This conductor joins all the protective earths, and sometimes the neutral, at the bottom of a dry indoor switchboard. Measured from mid-length, it rests on two level copper pads, 40 x 40 mm, centred at 530 mm to either side; each has one M10 bolt with a 24 mm washer, tightened to 28 Nm, and the bolt spacing may be 1 mm out. Copper cables are clamped on anywhere between, with clamps for flat conductors 5 or 10 mm thick and up to 100 mm wide, and joints are cleaned with an abrasive pad only, without paste. It carries 1,100 A continuously at up to 65 °C in 35 °C air and, braced by supports between the pads, a 50 kA fault for 1 s, takes 400 N at mid-span without a permanent bend, and weighs less than 9 kg. We need 3,000 a year.

Joints cleaned only with a pad rule out aluminium, so this is bare Cu-ETP, drawn hard. At 80 x 10 mm it is rated 1,240 A by DIN 43671; 60 x 10 mm would manage only 985 A, and 100 x 10 mm would weigh about 9.8 kg. A 400 N push at mid-span gives 106,000 Nmm / 1,333 mm³ = 80 MPa, against a yield point of 250 MPa.

Drawn flat already has the faces and 0.5 mm edge radii, so it needs only sawing, jig drilling and deburring. The 11.5 mm holes, 1,060 mm apart, let two M10 bolts be 1.5 mm out of pitch, which covers the pads' 1 mm and 0.3 mm for drilling. Each hole is 20 mm from its end, so the 1,100 mm bar covers both pads at their nominal spacing. Beside a hole 685 mm² remain, which the fault, taken as 60 kA for margin, warms by about 45 K. Chamfers of 0.25 mm keep burrs out of the joint.

The part in OpenSCAD (millimetres):

```openscad
// Busbar. Along x, centred, with its underside on z = 0.

$fn = 96;

LENGTH = 1100;  // the sawn ends are brushed free of burrs by hand and drawn sharp
WIDTH = 80;
THICKNESS = 10;
EDGE_RADIUS = 0.5;  // left on the long edges by the drawing die
HOLE_D = 11.5;  // clears an ISO 4017 M10 bolt
HOLE_FROM_END = 20;  // leaves a whole seat for a washer 24 across
HOLE_PITCH = LENGTH - 2 * HOLE_FROM_END;
HOLE_CHAMFER = 0.25;  // both mouths are deburred so that the joint lies flat

eps = 0.01;

module bar() {
    rotate([90, 0, 90])
        linear_extrude(LENGTH, center = true)
            translate([0, THICKNESS / 2])
                offset(r = EDGE_RADIUS)
                    square([WIDTH - 2 * EDGE_RADIUS, THICKNESS - 2 * EDGE_RADIUS], center = true);
}

module hole() {
    r = HOLE_D / 2;
    mouth_r = r + HOLE_CHAMFER + eps;
    rotate_extrude()
        polygon([
            [0, -eps],
            [mouth_r, -eps],
            [r, HOLE_CHAMFER],
            [r, THICKNESS - HOLE_CHAMFER],
            [mouth_r, THICKNESS + eps],
            [0, THICKNESS + eps]
        ]);
}

difference() {
    bar();
    for (x = [-HOLE_PITCH / 2, HOLE_PITCH / 2])
        translate([x, 0, 0])
            hole();
}
```
